This part closes the back of a 98 mm joint module and holds its motor-driver board. Measured from the motor housing's end face and the module's axis, seen from outside, it meets eight M3 tie screws on a 91 mm circle, the first at 22.5°; a round 48 mm board whose rear face lies 0.1 mm behind the datum and needs 4.2 mm free behind it, with M2 holes at (0, ±15.5); its sockets from x = ±13 outward, whose 3 mm thick harnesses leave sideways; wires soldered after closing at (9.9, 18.3), (−9.7, 18.3), (−9.9, −18.3) and about (−19, 11); and a 7 mm cable bush on the axis. It bears the tie screws' clamp and takes the heat of transistors 1 mm high through 4 mm gap pads, 8 mm along x and 4 mm along y, centred at (11.15, 14), (−8.45, 14) and (−11.15, −14); 160 are needed a year, for indoor use.

The cap must clamp, cool and still let the wires out, all in a thin disc. I mill it from 7075 in two set-ups, because most of its features lie off the axis.

It is 5.5 mm thick. An 84 mm pocket, 4.3 mm deep, leaves a 1.2 mm roof and a rim 7 mm wide for the tie screws. The roof squeezes the gap pads from 4 to 3.2 mm, so heat passes straight into the metal. Two 5 mm posts carry the board, and their M2 threads run on through the roof.

The tie screws' heads sit 3.5 mm deep on 2 mm of metal. Closed 6 mm counterbores would leave a lip of only 0.5 mm at the edge, so the pockets open outward.

Four 6 mm windows give the soldering iron access. Over each socket a 14 mm wide window goes right through, and a slot 3.5 mm deep takes the harness out through the rim.

The model, in build123d:

```python
"""Leg cap. Outward is +z; the motor housing's end face, the brief's datum, lies at z = 76.5."""

import math
from types import SimpleNamespace as Sizes
from build123d import *

CLEARANCE = {2: 2.4, 2.5: 2.9, 3: 3.4, 4: 4.5, 5: 5.5, 6: 6.6}  # ISO 273 medium
SHIM = 0.2  # behind each ring of a crossed roller bearing, picked to nip it by 0.02
LEG_DRIVE = Sizes(
    name="Leg", od=98, length=82, hub=40, bearing=(65, 10), nose=72, plate=11.5, output=(6, 28, 12), mount=(5, 86, 20), tie=(3, 91, 65), dowel=3,
    ring=(18, 38.5), pilot=79.5, pitch_d=75, stator=85, stack=(47.5, 70.5), gap_d=63, magnet_bore=51, overhang=2, winding=5.5, rim=2.2, ball=(21, 5),
    rows=1, ratio=36, rated=80, peak=220, speed=380)
TIES = 8
SPIGOT = 1.5  # depth of every pilot
SEAL_W = 3
CABLE_BORE = 7
BELL_WEB = 4.5
BELL_RECESS = 0.5  # inside its collar the bell is sunk to the shaft's end, so that both run clear of the output's encoder ring
DRIVER = Sizes(d=48, t=1.6, below_cap=7, bore=9, posts=[(0, 15.5), (0, -15.5)], room=4.2, socket=(13, 14, 3.5))  # socket: from radius, slot width, depth at the rim
BRIDGES = {"U": (1, 0), "V": (1, -19.6), "W": (-1, 0)}  # the driver's half bridges: way round, and shift along x
TERMINAL = Sizes(at=(9.9, 18.3), hole=1.5, window=6, window_at=(9.9, 19.2))  # of a half bridge
THERMISTOR = Sizes(pads=[(-19.6, 9.6), (-18.6, 12.4)], hole=0.7, window_at=(-18.6, 11))
ENCODER = Sizes(t=1.5, gap=1.5, output_d=17, collar=18.5, motor=(21, 26), output_sensor=7.2, motor_sensor=13)
CAP_RIM, TIE_SEAT = 5.5, 3.5  # from the module's back
ADD = Mode.ADD
CUT = Mode.SUBTRACT
TOP = Plane.XY
FRONT = Plane.XZ  # sketches in x, z; features on it are given from y to y
CENTRE = ((0, 0),)


def polar(radius, angle):
    return radius * math.cos(math.radians(angle)), radius * math.sin(math.radians(angle))


def bolt_circle(diameter, count):
    return [polar(diameter / 2, (k + 0.5) * 360 / count) for k in range(count)]


def rectangle(u0, u1, v0, v1, radius=0):
    return [(u0, v0, radius), (u1, v0, radius), (u1, v1, radius), (u0, v1, radius)]


def outline(plane, corners, grow=0):
    """A sketch through corners (u, v) or (u, v, radius)."""
    turn = sum(a[0] * b[1] - a[1] * b[0] for a, b in zip(corners, [*corners[1:], corners[0]]))
    with BuildSketch(plane) as sketch:
        Polygon(*[c[:2] for c in (corners if turn > 0 else corners[::-1])], align=None)
        for u, v, radius in (c for c in corners if len(c) > 2 and c[2]):
            fillet(sketch.vertices().sort_by_distance((u, v, 0))[0], radius)
        if grow:
            offset(amount=grow, kind=Kind.INTERSECTION)
    return sketch.sketch


def start_of(plane, a, b):
    return plane.offset(-max(a, b) if plane is FRONT else min(a, b))


def prism(plane, corners, a, b, mode=ADD, grow=0):
    """Extrudes an outline from a to b."""
    return extrude(outline(start_of(plane, a, b), corners, grow), abs(b - a), dir=plane.z_dir, mode=mode)


def rounds(plane, diameter, a, b, at=CENTRE, mode=ADD):
    """Extrudes circles from a to b."""
    with BuildSketch(start_of(plane, a, b)) as sketch:
        with Locations(*[tuple(p[:2]) for p in at]):
            Circle(diameter / 2)
    return extrude(sketch.sketch, abs(b - a), dir=plane.z_dir, mode=mode)


def holes(plane, diameter, a, b, at=CENTRE):
    rounds(plane, diameter, a, b, at, CUT)


def lever(plane, first, second, a, b, mode=ADD):
    """Extrudes two circles (u, v, radius) and the tangents between them."""
    way = math.degrees(math.atan2(second[1] - first[1], second[0] - first[0]))
    spread = math.degrees(math.acos((first[2] - second[2]) / math.dist(first[:2], second[:2])))
    near = [Vector(first[:2]) + Vector(polar(first[2], way + t)) for t in (spread, 180, -spread)]
    far = [Vector(second[:2]) + Vector(polar(second[2], way + t)) for t in (-spread, 0, spread)]
    with BuildSketch(start_of(plane, a, b)) as sketch:
        with BuildLine():
            ThreePointArc(*near)
            Line(near[2], far[0])
            ThreePointArc(*far)
            Line(far[2], near[0])
        make_face()
    return extrude(sketch.sketch, abs(b - a), dir=plane.z_dir, mode=mode)


def chamfered(profile):
    """The points (radius, z) of a half section with corners (diameter, z) or (diameter, z, chamfer)."""
    corners, points = [Vector(p[0] / 2, p[1]) for p in profile], []
    for k, (corner, given) in enumerate(zip(corners, profile)):
        beside = (corners[k - 1], corners[(k + 1) % len(corners)])
        points += [corner + (other - corner).normalized() * given[2] for other in beside] if len(given) > 2 else [corner]
    return [(p.X, p.Y) for p in points]


def turned(profile, plane=TOP, mode=ADD):
    """Revolves a half section about the plane's normal."""
    section = Plane(origin=plane.origin, x_dir=plane.x_dir, z_dir=-plane.y_dir)
    return revolve(outline(section, chamfered(profile)), Axis(plane.origin, plane.z_dir), mode=mode)


def stations(m):
    """Places along a module's axis that follow from its sizes."""
    board = m.length - DRIVER.below_cap
    bell = board - ENCODER.gap - ENCODER.t
    wall = m.ring[1] + 0.5
    boss = bell - BELL_WEB - 0.5
    race = SPIGOT + m.rows * m.bearing[1]
    return Sizes(race=race, shoulder=race + SHIM, nose=m.ring[0] + SPIGOT, housing=m.ring[1] - SPIGOT, wall=wall, boss=boss, bell=bell, board=board,
                 shaft_end=bell - BELL_RECESS, balls=(wall + SEAL_W, boss - m.ball[1]), cap=m.length - CAP_RIM, magnets=(m.stack[0] - m.overhang, m.stack[1] + m.overhang))


def at_bridges(spot):
    return [(way * (spot[0] + shift), way * spot[1]) for way, shift in BRIDGES.values()]


m = LEG_DRIVE

z = stations(m)
deck, roof = z.board + DRIVER.t, z.board + DRIVER.t + DRIVER.room
inner, width, notch = DRIVER.socket
with BuildPart() as cap:
    turned([(0, z.cap), (m.od, z.cap), (m.od, m.length), (0, m.length)])
    holes(TOP, m.stator - 1, z.cap, roof)
    rounds(TOP, 5, deck, roof, DRIVER.posts)
    holes(TOP, 2, deck, m.length, DRIVER.posts)
    holes(TOP, CABLE_BORE, roof, m.length)
    holes(TOP, TERMINAL.window, roof, m.length, [*at_bridges(TERMINAL.window_at), THERMISTOR.window_at])
    for side in (1, -1):  # windows over the two sockets
        prism(TOP, rectangle(side * inner, side * m.stator / 2, -width / 2, width / 2, 2.5), z.cap, m.length, CUT)
        prism(TOP, rectangle(side * (inner + 3), side * m.od, -width / 2, width / 2), m.length - notch, m.length, CUT)
    for x, y in bolt_circle(m.tie[1], TIES):  # the screw heads lie in open pockets
        lever(TOP, (x, y, 3), (1.2 * x, 1.2 * y, 3), m.length - TIE_SEAT, m.length, CUT)
    holes(TOP, CLEARANCE[3], z.cap, m.length, bolt_circle(m.tie[1], TIES))

result = cap.part
```
